Please draw the lens for the drone's two head lights. It should spread the light of one small white LED so that the whole opening glows.

Datum is the middle of the flat seat behind the nose moulding. The opening there is about 10.9 x 5.4 mm. Its middle lies 0.4 mm outboard of the datum and 0.3 mm above it. The lens lies over it from behind. On the lens's back sits the lamp board, 11.6 x 6 x 0.8 mm, with its parts facing the lens. Keep 8.8 x 3 x 1 mm free in the middle for them.

The same lens must serve left and right. It lives outdoors in dry weather. We need 100,000 a year.

A clear window would show the LED as a dot, so the lens is milky polycarbonate, injection moulded. It is a plain block of 12 x 7 x 2.4 mm with 0.8 mm corners, symmetrical, so one mould serves both sides.

12 x 7 covers the opening all round, though one end overlaps by only about 0.2 mm because the opening sits off centre. It is glued on, and the glue has to hold mainly along the other three sides.

A recess 1 mm deep in the back takes the LED and its resistor. That leaves 1.4 mm of milky plastic in front to spread the light, and a rim about 1.9 mm wide along both long sides; the lamp board sits on the inner 1.5 mm of it. The sides taper by 1 degree toward the back, so the lens leaves the mould easily and its visible face can form against a flat polished plate.

The part in build123d (millimetres):

```python
"""Head lens."""

import math
from build123d import *

THIN = 1.0  # depth of the recess in the back
DRAFT = 1.0
RIB_DRAFT = 0.7
LAMP_L = 11.6
LAMP_W = 6
LENS_T = 2.4


def outline(corners, inset=0):
    """A face through anticlockwise corners (x, y, radius), its sides moved in by inset: one size, or one for each side."""
    count = len(corners)
    moved = inset if isinstance(inset, (list, tuple)) else [inset] * count
    points = [Vector(x, y) for x, y, _ in corners]
    ways = [(points[(k + 1) % count] - points[k]).normalized() for k in range(count)]
    ends, edges = [], []
    for k, (point, (_, _, radius)) in enumerate(zip(points, corners)):
        a, b = ways[k - 1], ways[k]
        sine = a.cross(b).Z
        turn = math.atan2(sine, a.dot(b))
        point = point + (b * moved[k - 1] - a * moved[k]) / sine
        radius = radius and max(radius - math.copysign(1, turn) * min(moved[k - 1], moved[k]), 0.3)
        run = radius * abs(math.tan(turn / 2))
        ends.append((point - a * run, point + (b - a).normalized() * radius * (1 / math.cos(turn / 2) - 1), point + b * run))
    for (first, middle, last), after in zip(ends, ends[1:] + ends[:1]):
        if (first - last).length > 1e-6:
            edges.append(Edge.make_three_point_arc(first, middle, last))
        edges.append(Edge.make_line(last, after[0]))
    return Face(Wire(edges))


def oblong(x0, x1, y0, y1, radius=0):
    return [(x0, y0, radius), (x1, y0, radius), (x1, y1, radius), (x0, y1, radius)]


def tub(corners, *levels):
    """A drafted body: the outline at each (height, inset)."""
    return Solid.make_loft([outline(corners, inset).outer_wire().moved(Pos(0, 0, z)) for z, inset in levels], ruled=True)


def lean(height, angle=DRAFT):
    return abs(height) * math.tan(math.radians(angle))


def rib(x0, x1, y0, y1, root, tip):
    """A drafted block with these sizes at its tip."""
    return tub(oblong(*sorted((x0, x1)), *sorted((y0, y1))), (root, -lean(tip - root, RIB_DRAFT)), (tip, 0))


def lamp_recess(top):
    return rib(-4.4, 4.4, -1.5, 1.5, top + 0.1, top - THIN)


with BuildPart() as lens:
    with BuildSketch():
        RectangleRounded(LAMP_L + 0.4, LAMP_W + 1, 0.8)
    extrude(amount=LENS_T, taper=DRAFT)
    add(lamp_recess(LENS_T), mode=Mode.SUBTRACT)

result = lens.part
```
